One gearmotor drives both chains of a pallet conveyor, and this shaft joins them. The chains must stay in step, or the pallet turns askew. Distances count from the middle.

- Two sprockets, 30 mm bore and 53 mm pitch radius, centred 530 mm to each side; their 8 x 7 x 32 mm keys lie at 526 mm.
- Gearbox: hollow shaft, 30 mm bore, with an 8 x 7 x 50 mm key at 320 mm on one side.
- Two flange bearings for a 30 mm shaft, at 467 mm.
- The frame's outer plates begin at 555 mm, and the shaft must stay inside them.
- Torque: 120 N m, 180 at its peak; 36 rpm; starts and stops all day.
- Dusty hall; 120 a year.

All the bores are 30 mm, so the shaft can be one plain diameter. Bright C45 bar to h9 fits them as it comes, and no turning is needed: it is sawn to 1,106 mm, 2 mm short of the outer plate at each end. A sawn edge with its burr wouldn't enter the bores, where the play can be next to nothing, so each end has a 1 mm chamfer, ground on.

Twist matters more than strength. One sprocket is 640 mm further from the gearbox than the other. With 60 N m going to each, that length twists by 0.006 rad, so one chain lags by 0.3 mm, which no pallet will notice. The peak torque gives about 52 MPa at a keyway.

The three keyways are 8 mm wide and 4 mm deep, and 32, 50 and 32 mm long. They are milled in line in one setting, which is the quickest way. A small angle between the outer two would do no harm: it would set one chain's links a little ahead of the other's, but both would still run at the same speed and carry the pallet straight. The closed ends keep the keys in place. Blackening with oil holds off rust and still lets the bores slide on.

CAD program (FreeCAD, mm):

```python
"""Deck shaft. Bright bar, h9, in H7 bores. The origin is its middle, and z runs along it toward the gearbox's side;
the y values below count the other way."""

import FreeCAD as App
import Part
from FreeCAD import Vector

KEY_W = 8
KEY_DEPTH = 4
GEAR_KEY = 50
SPROCKET_KEY = 32
LEAD_IN = 1  # chamfer
TORQUE_RIM = 2
MOTOR_AT = (50, -80)
STRAND_Y = 530
STRAND_GAP = 50
SIDE_T = 5
STRAND_IN = STRAND_Y - STRAND_GAP / 2 - SIDE_T
SHAFT_D = 30
SHAFT_HALF = STRAND_Y + STRAND_GAP / 2 - 2
PAD = (256, 150, 15)
TORQUE_SPACER_L = 83
PAD_FACE = STRAND_IN - PAD[2]
DECK_GEAR_Y = TORQUE_SPACER_L + TORQUE_RIM - PAD_FACE


def keyway(place, length):
    """A closed keyway that goes down from the place, along the shaft."""
    r = KEY_W / 2
    h = length / 2 - r
    floor = place - Vector(KEY_DEPTH, 0, 0)
    a = floor + Vector(0, -r, -h)
    b = floor + Vector(0, -r, h)
    c = floor + Vector(0, r, h)
    d = floor + Vector(0, r, -h)
    slot = Part.Wire([
        Part.LineSegment(a, b).toShape(),
        Part.Arc(b, floor + Vector(0, 0, h + r), c).toShape(),
        Part.LineSegment(c, d).toShape(),
        Part.Arc(d, floor + Vector(0, 0, -h - r), a).toShape(),
    ])
    return Part.Face(slot).extrude(Vector(2 * KEY_DEPTH, 0, 0))  # runs out above the bar


DECK_KEYS = [(-STRAND_Y + 4, SPROCKET_KEY), (DECK_GEAR_Y - MOTOR_AT[1], GEAR_KEY), (STRAND_Y - 4, SPROCKET_KEY)]  # middle, length

shaft = Part.makeCylinder(SHAFT_D / 2, 2 * SHAFT_HALF, Vector(0, 0, -SHAFT_HALF))
shaft = shaft.makeChamfer(LEAD_IN, [e for e in shaft.Edges if isinstance(e.Curve, Part.Circle)])  # both ends, to enter the bores
for y, length in DECK_KEYS:
    shaft = shaft.cut(keyway(Vector(SHAFT_D / 2, 0, -y), length))

result = shaft
Part.show(result)
```
